- A tray and firewall between a drone's petrol tank and the electrics round it.
- Datum: the top of the deck it stands on, and the tank's axis.
- Support: the deck is open inside radius 110 mm. There six 3 mm ribs end level with its top, from radius 80 to 108 mm.
- Tank: 260 mm diameter, upright sides to about 121 mm with a rounded shoulder above, a 30 mm radius round its bottom edge. Filler and hose fittings are on top.
- Four stops on the deck leave a circle of 265.3 mm for the tub's foot.
- Drain: a flanged barb with a 6 mm shank, flange 10 mm across and 0.5 mm thick, over a hole in the deck 121 mm from the axis on bearing 35°.
- Two crossed 20 mm straps hold tank and tub down; they pass through the deck 136.5 mm from the axis.
- Load: a full tank of 5.2 kg at three times its weight, resting on the floor.
- Must resist petrol and flame, and have no seam that can leak. 30 a year.

Flame rules out plastic, and a folded tray would have seams to seal. A cup spun from one sheet has none, and its former is cheap enough for 30 a year. The sheet is annealed stainless steel 304, which resists petrol, melts only at about 1400 °C and can be spun. Aluminium 5052-H32 would resist petrol but be no firewall: it melts at about 610 °C, and burning petrol reaches some 1000 °C. It is also too hard to spin well. The tank's flat bottom bears through the floor on the six rib ends, where 153 N over 6 × 3 × 20 mm is only 0.4 MPa, so I choose 0.4 mm; between the ribs the floor may sag a little. The tub weighs about 490 g. That is 325 g more than in aluminium, and the drone can lift that much less fuel or payload.

Inside it is 264 mm across, which leaves 2 mm round the tank for spilt fuel to run down. Outside it measures 264.8 mm and drops between the stops. The wall is 120 mm high, so it shields most of the tank's side. Its rim flares out by 4 mm to catch what runs off the top. If it ended level there, the straps would bend over the cut edge of the sheet, which can saw through them. So the rim turns down by 1.5 mm, over a round edge of 1 mm outside radius, 136 mm from the axis. From that edge the straps run straight down to their slots, and the cut edge, which is deburred, points down beside them.

The bottom edge has a radius of only 6 mm, so the floor is still flat at the 6 mm drain hole. The tank's larger radius leaves about 9 mm above that hole's centre, and the barb's flange clears it.

The part in build123d (millimetres):

```python
"""Tank tub, spun from annealed stainless steel 304. Its flared rim gathers what is spilt at the filler or weeps from the fittings, and its spout leads that overboard."""

import math
from build123d import *

DRAIN_BEARING = 35
TANK_R = 130
TUB_R, TUB_H, TUB_T, TUB_HEEL, TUB_FLARE = TANK_R + 2, 120, 0.4, 6, 4  # firewall and spill tray between the tank and all electrics
TUB_BEND, TUB_EDGE, TUB_LIP = 2.5, 1, 1.5  # the rim bends out, then turns down over a round edge that spares the straps
SPOUT_R = 121
SPOUT_D = 6


def polar(r, angle, at=(0, 0)):
    return at[0] + r * math.cos(math.radians(angle)), at[1] + r * math.sin(math.radians(angle))


def drum(d, start, end, axis="Z", at=(0, 0), mode=Mode.ADD):
    """A cylinder along an axis; at gives the other two coordinates, in the order x, y, z."""
    k = "XYZ".index(axis)
    with Locations((*at[:k], (start + end) / 2, *at[k:])):
        Cylinder(d / 2, abs(end - start), rotation={"X": (0, 90, 0), "Y": (90, 0, 0), "Z": (0, 0, 0)}[axis], mode=mode)


SPOUT_AT = polar(SPOUT_R, DRAIN_BEARING)

outer, flare = TUB_R + TUB_T, TUB_R + TUB_FLARE
with BuildPart() as tub:
    with BuildSketch(Plane.XZ) as section:
        Polygon((0, 0), (outer, 0), (outer, TUB_H - TUB_T), (flare - TUB_T, TUB_H - TUB_T), (flare - TUB_T, TUB_H - TUB_LIP), (flare, TUB_H - TUB_LIP), (flare, TUB_H),
                (TUB_R, TUB_H), (TUB_R, TUB_T), (0, TUB_T), align=None)
        for corner, radius in (((TUB_R, TUB_T), TUB_HEEL), ((outer, 0), TUB_HEEL + TUB_T), ((outer, TUB_H - TUB_T), TUB_BEND - TUB_T), ((TUB_R, TUB_H), TUB_BEND),
                               ((flare - TUB_T, TUB_H - TUB_T), TUB_EDGE - TUB_T), ((flare, TUB_H), TUB_EDGE)):
            fillet(section.vertices().sort_by_distance(corner)[0], radius)
    revolve(axis=Axis.Z)
    drum(SPOUT_D, 0, TUB_T, at=SPOUT_AT, mode=Mode.SUBTRACT)

result = tub.part
```
